- Lets a shower door turn, and passes the door's weight into its lower bearing. The same pin, turned over, guides the top.
- Datum: the underside of the zinc foot that holds it. The foot is 4 mm thick with a reamed 7 mm hole. The pin must stay in it without a fastener.
- Bearing: plastic bush of 6 mm bore and 8 mm length, with a 12 mm flange. The bore is chamfered 0.3 mm at the flange face. The flange face is 0.8 mm from the foot at the bottom pivot and 1.8 mm at the top.
- The weight rests on the flange at the bottom. At the top, 1 mm of end play remains.
- Load: 405 N along the axis and 110 N sideways, turning slowly through up to 172 degrees.
- Constantly wet with soapy water.
- 40,000 needed a year.

Constant wetting and a plastic bearing call for stainless steel, here 304. A short pin with one modest collar can be cold headed from wire, with hardly any waste.

The journal is 5.95 mm in diameter, for a running fit in the 6 mm bore, and 9 mm long, so it reaches the bush's far end even with the end play. At the top pivot the side load acts 5 mm from the collar: 110 x 5 / 20.7 = 27 MPa, which is little for this steel.

The 10 mm collar fills the 0.8 mm gap at the bottom. It bears on a ring of about 35 mm², so the thrust pressure is 405 / 35 = 11.6 MPa. It also carries the weight directly from the foot, so the press fit only has to hold the pin against the side load. For that, the 3.9 mm shank has a rolled knurl 7.1 mm over its crests. Both ends are chamfered 0.5 mm to lead in.

CAD program (CadQuery, mm):

```python
"""Pivot pin. z = 0 is the collar's face under the foot; the knurled shank points up."""

import cadquery as cq

JOURNAL_D, JOURNAL_L, COLLAR_D, COLLAR_T, COLLAR_R, SHANK_D, SHANK_L = 5.95, 9, 10, 0.8, 0.3, 7, 3.9
TIGHT = 0.1  # the pin's knurl in its reamed hole, drawn plain over its crests
LEAD_IN = 0.5

shank = cq.Workplane("XY").circle((SHANK_D + TIGHT) / 2).extrude(SHANK_L).faces(">Z").edges().chamfer(LEAD_IN)
journal = (
    cq.Workplane("XY")
    .circle(JOURNAL_D / 2)
    .extrude(-(COLLAR_T + JOURNAL_L))
    .faces("<Z")
    .edges()
    .chamfer(LEAD_IN)
)
collar = cq.Workplane("XY").circle(COLLAR_D / 2).extrude(-COLLAR_T).edges("%CIRCLE").fillet(COLLAR_R)

result = collar.union(journal).union(shank)
```
